- Shields the spinning blades of a robotic mower, and joins their motor to the sleeve that raises and lowers it.
- Datum: the blades' plane, on the disc's axis. Blades sweep 220 mm at 2,400 rpm; the disc reaches 12.5 mm up, its 29 mm hub 27.5 mm.
- Motor, above: face at 33 mm and 57 mm across, pilot 32 mm across and 2 mm deep, four M4 holes on a 44 mm circle. No water may pass this face.
- Sleeve, above: four 3.5 mm sealing screws, with an O-ring under the head, at 39.5 mm radius, 22.5 degrees round from the motor's. Its flange presses a bellows' lip onto the guard between 43.5 and 47 mm radius.
- Raised fully, a flat chassis floor is 26 mm above the datum outside 65 mm radius. Lowered fully, the lawn is 20 mm below.
- Standing grass must enter from the front; feet and hands must be kept off at the sides.
- It carries 0.8 kg and must stop a loose 3 g blade at 23 m/s. Wet grass, stones. 60,000 a year.

A loose blade brings 0.8 J, and stones hit the inside all season. I choose PP-GF30, which doesn't take up water and is stiff enough to hold the motor.

The guard is a dome of 117 mm radius with walls of about 2.5 mm. Its middle rises into a 3.5 mm seat at the motor's face, with a bore for the pilot, holes for both sets of screws and a groove for an O-ring. Below the seat a collar stands 1 mm off the hub and overlaps it by 6 mm, which makes it hard for grass to reach the shaft.

The rim ends 4 mm above the blades, so grass comes in from the front. Round the sides and the back a fence goes down to 6 mm below them, with about 4 mm to the tips. At the lowest cut it is still 14 mm above the lawn.

A fence at the sides alone doesn't stop a loose blade in front or behind: there it flies out under the rim, 4 mm too high, over about half the circle. So the fence runs on round the back, and the front has eleven teeth that also end 6 mm below the blades, 8 mm square and 12 mm apart, which let grass in but not a blade 18 mm wide, lying flat, out. The teeth stand outward from the rim's inner face, to 122 mm radius, because the tips pass 4 mm inside it. Each is a U with 2.5 mm walls, open to the outside, whose sides run up the dome as ribs; solid teeth would have voids. A blade on edge could still slip between two teeth. Blades shot at fence and teeth, flat and on edge, must still show that both hold.

Eight ribs on top stiffen the dome. They end 24 mm up, 2 mm below the chassis floor. Everything draws along the axis, so the mould needs no slides.

CAD program (build123d, mm):

```python
"""Disc guard. The dome over the disc; its middle is the blade motor's seat."""

import math
from build123d import *

WALL, THIN = 3.5, 2.5
DRAFT = 0.7
CLEAR = 4
HUB_D = 29
GUARD_R, GUARD_Z, GUARD_RIM_Z, MOTOR_Z = 117, 19, 4, 33
FENCE_X, FENCE_Z, FENCE_RAMP = -60, -6, 4  # from here back, the guard comes down past the blades all round
TOOTH, TOOTH_ANGLES, TOOTH_TOP_Z = 8, range(130, 231, 10), 17  # in front, teeth let grass in but no flat blade out
MOTOR_PCD = 44
MOTOR_PILOT = 32
MOTOR_RING, MOTOR_RING_GROOVE = (52, 1.5), (2.1, 1.15)  # O-ring: bore and cord; its groove: width and depth
SLEEVE_FLANGE_R = 47
SLEEVE_SCREW_R = 39.5
FAR = 500


def tan(degrees):
    return math.tan(math.radians(degrees))


def figure(corners):
    """A face from its corners (x, y) or (x, y, radius)."""
    points, edges, turns = [Vector(*c[:2]) for c in corners], [], []
    for k, (point, corner) in enumerate(zip(points, corners)):
        back, on = (points[k - 1] - point).normalized(), (points[(k + 1) % len(points)] - point).normalized()
        half, radius = math.radians(back.get_angle(on)) / 2, corner[2] if len(corner) > 2 else 0
        turns.append((point + back * (radius / math.tan(half)), point + on * (radius / math.tan(half))))
        if radius:
            edges.append(Edge.make_three_point_arc(turns[-1][0], point + (back + on).normalized() * (radius / math.sin(half) - radius), turns[-1][1]))
    edges += [Edge.make_line(a[1], b[0]) for a, b in zip(turns, turns[1:] + turns[:1])]
    return upward(Face(Wire(edges)))


def upward(face):
    return face if face.normal_at().Z > 0 else -face


def pad(length, width, radius, x=0, y=0):
    return figure([(x + i * length / 2, y + j * width / 2, radius) for i, j in ((-1, -1), (1, -1), (1, 1), (-1, 1))])


def round_face(r, x=0, y=0):
    return Face(Wire.make_circle(r, Plane((x, y, 0))))


def grown(face, by):
    return upward(Face(face.outer_wire().offset_2d(by))) if by else face


def prism(face, z0, z1, draft=DRAFT):
    """The face drawn from z0 to z1; it narrows on the way by the draft."""
    solid = Solid.extrude(face, (0, 0, z1 - z0))
    if draft:
        solid = solid.draft([f for f in solid.faces() if abs(f.normal_at().Z) < 0.5], Plane((0, 0, 0), z_dir=(0, 0, z1 - z0)), draft)
    return Pos(0, 0, z0) * solid


def hoop(outer, inner, z0, z1, draft=DRAFT):
    """An upright wall between two outlines, which thins from z0 to z1."""
    past = math.copysign(0.5, z1 - z0)
    return prism(outer, z0, z1, draft).cut(prism(grown(inner, (abs(z1 - z0) + 0.5) * tan(draft)), z1 + past, z0 - past, draft))


def turned(corners):
    """A solid of revolution about z from its section (r, z) or (r, z, radius)."""
    return Solid.revolve(Plane.XZ * figure(corners), 360, Axis.Z)


def across(face):
    """A side view (x, z) drawn through the whole width."""
    return Solid.extrude(Plane.XZ.offset(-FAR) * face, (0, -2 * FAR, 0))


top, seat, collar = GUARD_Z + THIN, MOTOR_Z - WALL, HUB_D / 2 + 1
section = [(MOTOR_PILOT / 2 + 0.1, MOTOR_Z), (SLEEVE_FLANGE_R + 2.5, MOTOR_Z, 2), (55, top, 2), (GUARD_R - 9, top, 8), (GUARD_R - 0.1, 8, 4), (GUARD_R, GUARD_RIM_Z), (GUARD_R - THIN - 0.4, GUARD_RIM_Z), (GUARD_R - THIN - 0.5, 7.2), (GUARD_R - 10.5, GUARD_Z, 6), (53.3, GUARD_Z, 4), (SLEEVE_FLANGE_R + 1, seat, 1), (collar + 2.2, seat), (collar + 2, top), (collar, top), (collar + 0.15, MOTOR_Z - 2.2), (MOTOR_PILOT / 2 + 0.1, MOTOR_Z - 2.2)]
with BuildPart() as guard:
    add(turned(section))
    fence = turned([(GUARD_R, GUARD_RIM_Z), (GUARD_R - 0.15, FENCE_Z), (GUARD_R - THIN - 0.25, FENCE_Z), (GUARD_R - THIN - 0.4, GUARD_RIM_Z)])
    add(fence & across(figure([(FENCE_X - FENCE_RAMP, GUARD_RIM_Z), (FENCE_X, FENCE_Z - 0.5), (GUARD_R + 1, FENCE_Z - 0.5), (GUARD_R + 1, GUARD_RIM_Z)])))
    # each tooth is a U, open to the outside, and its sides run up the dome as ribs
    inner, half = GUARD_R - THIN - 0.3, TOOTH / 2
    outer, web, slot = inner + TOOTH, inner + THIN, half - THIN
    tooth = figure([(inner, half), (outer, half), (outer, slot), (web, slot), (web, -slot), (outer, -slot), (outer, -half), (inner, -half)])
    rib = across(figure([(GUARD_R - 1.2, GUARD_RIM_Z), (outer, GUARD_RIM_Z), (GUARD_R - 5, TOOTH_TOP_Z), (GUARD_R - 7, TOOTH_TOP_Z)]))
    with Locations(*[Rot(0, 0, angle) for angle in TOOTH_ANGLES]):
        add(prism(tooth, GUARD_RIM_Z, FENCE_Z))
        for y in (slot + THIN / 2, -slot - THIN / 2):
            add(prism(pad(20, THIN, 0, GUARD_R, y), GUARD_RIM_Z, TOOTH_TOP_Z + 1) & rib)
    ring, (wide, deep) = MOTOR_RING[0] / 2 - 0.2, MOTOR_RING_GROOVE
    add(hoop(round_face(ring + wide), round_face(ring), MOTOR_Z + 0.1, MOTOR_Z - deep, 2), mode=Mode.SUBTRACT)
    with PolarLocations(0, 8):
        add(prism(pad(48, 2, 0, 79), top - 1, top + 2.5, 2))
    with BuildSketch(Plane.XY.offset(seat)):
        with PolarLocations(MOTOR_PCD / 2, 4, 45):
            Circle(2.25)
        with PolarLocations(SLEEVE_SCREW_R, 4, 22.5):
            Circle(CLEAR / 2)
    extrude(amount=WALL, mode=Mode.SUBTRACT)

result = guard.part
```
